- Two of these join a sweeper's suction head to the yoke that lifts it, and let the head roll by 2° each way.
- Datum: the head's top face, 2 mm steel sheet, and the pin's axis, which runs fore and aft.
- Yoke: a bar 31 mm wide between the two parts, from 5 to 20 mm above the head.
- Pin: a shoulder screw, 8 mm across with 40 mm between head and nut washer, its axis 12.5 mm above the head. It passes both parts and the yoke.
- Room: 39 mm across the machine between the yoke's rounded corners, and 30 mm upward.
- Loads: up to 560 N fore and aft if the head catches on a floor joint, pressed by the yoke's side onto one part; up to 750 N upward on each if the head jams while lifting.
- 400 a year.

The push along the pin governs. The yoke leans on one ear like a hand on a fence, at worst at its upper edge, 20 mm up. That gives 560 × 20 = 11.2 N m at the foot. With 30 mm of width and 4 mm of thickness, the stress is 140 MPa, which S235 carries. At 3 mm it would be about 250 MPa and yield.

The width leaves 4.5 mm to the yoke's corners on each side. The hole is 8.3 mm, so the pin turns freely even after coating. Above it 6.35 mm of steel remains, and the upward 750 N shears that by only 15 MPa.

A tab 12 mm wide and 2 mm deep sets the ear in a slot of the head's sheet, so the pair stands true for welding. The ear is flat and laser cut, with its upper corners rounded at 8 mm.

The model, in OpenSCAD:

```openscad
// Roll ear, drawn lying down: y runs up from the head's top face, and z along the pin.
// HEAD_TOP, YOKE_Z and ROLL_Z are heights above the floor.

$fn = 96;

TAB = 12;
HEAD_TOP = 54;
CHANNEL_T = 2;
YOKE_T = 15;
YOKE_Z = HEAD_TOP + 5;
ROLL_Z = YOKE_Z + YOKE_T / 2;
ROLL_HOLE = 8.3;
ROLL_EAR = [30, 23];
ROLL_EAR_R = 8;
LIFT_EAR_T = 4;

// A plate standing on y = 0, with its two upper corners rounded.
module ear_outline(size, r) {
    hull() {
        translate([-size[0] / 2, 0])
            square([size[0], size[1] - r]);
        for (side = [-1, 1])
            translate([side * (size[0] / 2 - r), size[1] - r])
                circle(r);
    }
}

linear_extrude(height = LIFT_EAR_T, center = true)
    difference() {
        union() {
            ear_outline(ROLL_EAR, ROLL_EAR_R);
            square([TAB, 2 * CHANNEL_T], center = true);
        }
        translate([0, ROLL_Z - HEAD_TOP])
            circle(d = ROLL_HOLE);
    }
```
